Each of the two axes of a microscope stage is driven by a small motor and a ball screw in line, and one piece must hold both true to each other. Measured along the screw from the motor's face: the motor has a 22 mm pilot, 1.5 mm high, and four M2.5 threads on a 23 mm square; a coupling of 12 mm diameter runs from 8 to 28 mm, and its clamp screws must be reached from the side; two thrust bearings, 11 mm across and 9 mm long together, start at 36 mm. The seat is a flat face 22.5 mm from the screw's axis, with M3 threads at 56.5 and 64.5 mm and 3 mm dowel holes at 25 and 50 mm, all 6 mm to one side of the axis. Thrust reaches 560 N either way. On one axis the nut's carrier stops against the end at 70 mm. On the other it runs on past that end to 47.5 mm, and there it takes up the room to 11 mm from the axis toward the seat, and all beyond 11.5 mm from the axis on the threads' side. Light covers and a switch plate also fasten here. That makes 600 a year.

Alignment matters most, so the pilot, the coupling bore, the cap's thread and the bearing seat are all cut from the motor's side in one set-up. The bearings go in from there against a shoulder with a 9.2 mm bore, and an M14 x 0.5 thread takes the cap that clamps them. I mill the block from 6061-T6.

The coupling turns in a 15 mm bore, and a 20 x 13 mm window opens onto its clamp screws. Slots behind the flange give room for the motor screws' heads.

Past the bearings the block drops to an 8 mm foot, where the two M3 screws can be reached. Thrust 22.5 mm above the seat tips the block about the foot's end, only 13.5 and 5.5 mm from the screws. Each must clamp with at least 560 × 22.5 / 19 = 660 N, which an M3 gives. Dowels carry the thrust itself.

Small M2 threads on several faces serve the covers and switch plates of both axes.

CAD program (CadQuery, mm):

```python
"""Bearing block. x runs along the screw from the back of the flange, 7 mm past the motor's face; the seat faces +y."""

import cadquery as cq

X_TRAVEL = 75
OVERTRAVEL = 1.5  # from limit switch to hard stop
X_REACH = X_TRAVEL / 2 + OVERTRAVEL
TAB_X = 13
DOWEL = 3
DOWEL_LENGTH = 10
PRESS = -0.03
MOUTH = 0.6
DOWEL_PRESS = DOWEL + PRESS
DOWEL_MOUTH = DOWEL + MOUTH
AXIS_OFF = 22.5
X_START = -102
X_NUT = TAB_X - X_START
ARM_LENGTH = 26
FOOT_END = X_NUT - (X_REACH + ARM_LENGTH / 2)  # the bearing block's foot is a hard stop of X
MOTOR_HOLE_SPAN = 23
PILOT = 22
FLANGE, FLANGE_THICK, FLANGE_RADIUS, PILOT_SEAT = 28.2, 7, 1.5, 1.7
HEAD_SEAT, HEAD_ROOM, HEAD_INNER, HEAD_SLOT = -3.5, 9, 7.5, 3.9  # reliefs for the motor screws
BLOCK_LOW, BLOCK_HIGH, BLOCK_LENGTH, BLOCK_FILLET = -9, 12.3, 39.5, 5
FOOT_INNER, FOOT_HIGH, HEEL, POST_LENGTH = 14.5, 1, -11, 8.5
BLOCK_SCREWS, BLOCK_DOWELS, BLOCK_SCREW_Z = (49.5, 57.5), (18, 43), -6
COUPLING_BORE, SEAT_START, SHOULDER_BORE = 15, 29.3, 9.2
WINDOW_LENGTH, WINDOW_WIDTH, WINDOW_RADIUS, WINDOW_FLOOR = 20, 13, 3.5, -3
THRUST_OUTER = 11
THRUST_WIDTH = 4.5
THRUST_START = 29
THRUST_END = THRUST_START + 2 * THRUST_WIDTH
CAP = 14
CAP_PITCH = 0.5
CAP_THREAD = (24.5, 28.5)
CAP_CORE = CAP - CAP_PITCH
COUPLING_START = 1
LEAD_IN = 0.3
PLATE_SCREW_OFF = 11.5
PLATE_SCREW_SIDE = 9.5
PLATE_SCREWS = (8, 24)
COVER_SCREW_X, COVER_SCREW_OFFS = 4.2, (20.4, -5.7)
BOX_SCREW_X, BOX_SCREW_SPAN = -3.7, 8
PITCH = {1.6: 0.35, 2: 0.4, 2.5: 0.45, 3: 0.5, 4: 0.7}
DRILL_POINT = 0.3  # of the diameter, at 118 degrees
CLEAR = {2: 2.4, 2.5: 2.9, 3: 3.4, 4: 4.5}
PLUS_X = (1, 0, 0)
PLUS_Y = (0, 1, 0)
MINUS_Y = (0, -1, 0)
UP = (0, 0, 1)
DOWN = (0, 0, -1)
SIDES = (-1, 1)


def drill(body, at, along, d, depth):
    """Cuts like holes into the body."""
    for point in at:
        body = body.cut(cq.Workplane(obj=cq.Solid.makeCylinder(d / 2, depth, cq.Vector(point), cq.Vector(along))))
    return body


def drill_blind(body, at, along, core, drilled):
    """Cuts blind holes with a drill point; drilled is how deep the drill's full diameter goes."""
    body = drill(body, at, along, core, drilled)
    for point in at:
        end = cq.Vector(point) + cq.Vector(along) * drilled
        body = body.cut(cq.Workplane(obj=cq.Solid.makeCone(core / 2, 0, DRILL_POINT * core, end, cq.Vector(along))))
    return body


def tap(body, at, along, d, depth):
    """Cuts blind tapped holes: the thread, and the drill that goes before the tap."""
    body = drill(body, at, along, d, depth)
    return drill_blind(body, at, along, round(d - PITCH[d], 2), depth + 2 * PITCH[d])


def row(count, pitch):
    """Evenly spaced places about zero."""
    return [(k - (count - 1) / 2) * pitch for k in range(count)]


def square(span):
    return [(a, b) for a in row(2, span) for b in row(2, span)]


def slab(x0, x1, y0, y1, z0, z1, radius=0):
    """A box between six faces, its upright edges rounded if there is a radius."""
    box = cq.Workplane("XY", origin=((x0 + x1) / 2, (y0 + y1) / 2, (z0 + z1) / 2)).box(abs(x1 - x0), abs(y1 - y0), abs(z1 - z0))
    return box.edges("|Z").fillet(radius) if radius else box


DOWEL_IN = DOWEL_LENGTH / 2
half = FLANGE / 2

# The bearing block from above: flange, body and foot.
block = (
    cq.Workplane("XY", origin=(0, 0, -half))
    .polyline([(-FLANGE_THICK, -half), (0, -half), (0, BLOCK_LOW), (BLOCK_LENGTH, BLOCK_LOW), (BLOCK_LENGTH, FOOT_INNER), (FOOT_END, FOOT_INNER),
               (FOOT_END, AXIS_OFF), (0, AXIS_OFF), (0, half), (-FLANGE_THICK, half)])
    .close()
    .extrude(FLANGE)
    .edges(cq.selectors.NearestToPointSelector((0, BLOCK_LOW, 0)) + cq.selectors.NearestToPointSelector((BLOCK_LENGTH, FOOT_INNER, 0)))
    .fillet(BLOCK_FILLET)
    .cut(slab(0, FOOT_END, -half, AXIS_OFF, BLOCK_HIGH, half))
    .cut(slab(0, FOOT_END, -half, FOOT_INNER, -half, BLOCK_LOW))
    .cut(slab(0, FOOT_END, FOOT_INNER, AXIS_OFF, -half, HEEL))
)
block = block.edges("|X").edges("<X").fillet(FLANGE_RADIUS)

# Where the block is cut down to its foot, behind the post that carries the cover.
block = (
    block
    .cut(slab(POST_LENGTH, FOOT_END + BLOCK_FILLET, FOOT_INNER, AXIS_OFF + 2 * BLOCK_FILLET, FOOT_HIGH, FOOT_HIGH + half, BLOCK_FILLET))
    .cut(slab(BLOCK_LENGTH, FOOT_END, 0, AXIS_OFF, FOOT_HIGH, FOOT_HIGH + half))
)

# Slots behind the flange's corners, for the heads of the motor screws.
for s in SIDES:
    z0, z1 = s * HEAD_ROOM, s * (HEAD_ROOM + half)
    post = slab(0, POST_LENGTH, FOOT_INNER, AXIS_OFF, z0, z1)
    for t in SIDES:
        slot = slab(HEAD_SEAT, HEAD_SEAT + HEAD_SLOT, t * HEAD_INNER, t * (FOOT_INNER + HEAD_SLOT), z0, z1, 1.6)
        block = block.cut(slot.cut(post))

block = (
    block
    .cut(slab(0, FOOT_END, HEAD_INNER, FOOT_INNER, HEAD_ROOM, half))  # ways for the key
    .cut(slab(POST_LENGTH, FOOT_END, FOOT_INNER, AXIS_OFF, HEAD_ROOM, half))
    .cut(slab(0, FOOT_END, -half, BLOCK_LOW, HEAD_ROOM, half))
)

face, pilot_floor = -FLANGE_THICK, PILOT_SEAT - FLANGE_THICK
bore = (
    cq.Workplane("XY")
    .polyline([(face, 0), (face, PILOT / 2 + LEAD_IN), (face + LEAD_IN, PILOT / 2), (pilot_floor, PILOT / 2), (pilot_floor, COUPLING_BORE / 2),
               (CAP_THREAD[0], COUPLING_BORE / 2), (CAP_THREAD[0], CAP / 2), (CAP_THREAD[1], CAP / 2), (CAP_THREAD[1], CAP_CORE / 2), (SEAT_START, CAP_CORE / 2),
               (SEAT_START, THRUST_OUTER / 2 + LEAD_IN), (SEAT_START + LEAD_IN, THRUST_OUTER / 2), (THRUST_END, THRUST_OUTER / 2), (THRUST_END, SHOULDER_BORE / 2),
               (BLOCK_LENGTH, SHOULDER_BORE / 2), (BLOCK_LENGTH, 0)])
    .close()
    .revolve(360, (0, 0, 0), (1, 0, 0))
)
block = block.cut(bore)

# window to the coupling's screws
block = block.cut(slab(COUPLING_START, COUPLING_START + WINDOW_LENGTH, -WINDOW_WIDTH / 2, WINDOW_WIDTH / 2, BLOCK_LOW, WINDOW_FLOOR, WINDOW_RADIUS))

# motor screw holes
block = drill(block, [(-FLANGE_THICK, y, z) for y, z in square(MOTOR_HOLE_SPAN)], PLUS_X, 2.7, FLANGE_THICK + HEAD_SEAT)

# of the M2 threads, the X drive uses those in the z faces, the Y drive those in the y faces
# X motor box holes
block = tap(block, [(BOX_SCREW_X, y, half) for y in row(2, BOX_SCREW_SPAN)], DOWN, 2, 4.4)
# X cover holes
block = tap(block, [(COVER_SCREW_X, y, BLOCK_HIGH) for y in COVER_SCREW_OFFS], DOWN, 2, 4.4)
# X switch plate holes
block = tap(block, [(x, PLATE_SCREW_OFF, BLOCK_LOW) for x in PLATE_SCREWS], UP, 2, 4.2)
# Y motor box holes
block = tap(block, [(BOX_SCREW_X, half, z) for z in row(2, BOX_SCREW_SPAN)], MINUS_Y, 2, 4.4)
# Y switch plate hole
block = tap(block, [(PLATE_SCREWS[1], BLOCK_LOW, PLATE_SCREW_SIDE)], PLUS_Y, 2, 4.2)

# mounting holes
block = drill(block, [(x, AXIS_OFF, BLOCK_SCREW_Z) for x in BLOCK_SCREWS], MINUS_Y, CLEAR[3], AXIS_OFF - FOOT_INNER)

# dowel holes
dowels = [(x, AXIS_OFF, BLOCK_SCREW_Z) for x in BLOCK_DOWELS]
block = drill(block, dowels, MINUS_Y, DOWEL_PRESS, DOWEL_IN)
block = drill_blind(block, dowels, MINUS_Y, DOWEL - 0.2, DOWEL_IN + 0.6)
for point in dowels:
    block = block.cut(cq.Workplane(obj=cq.Solid.makeCone(DOWEL_MOUTH / 2, 0, DOWEL_MOUTH / 2, cq.Vector(point), cq.Vector(MINUS_Y))))

result = block
```
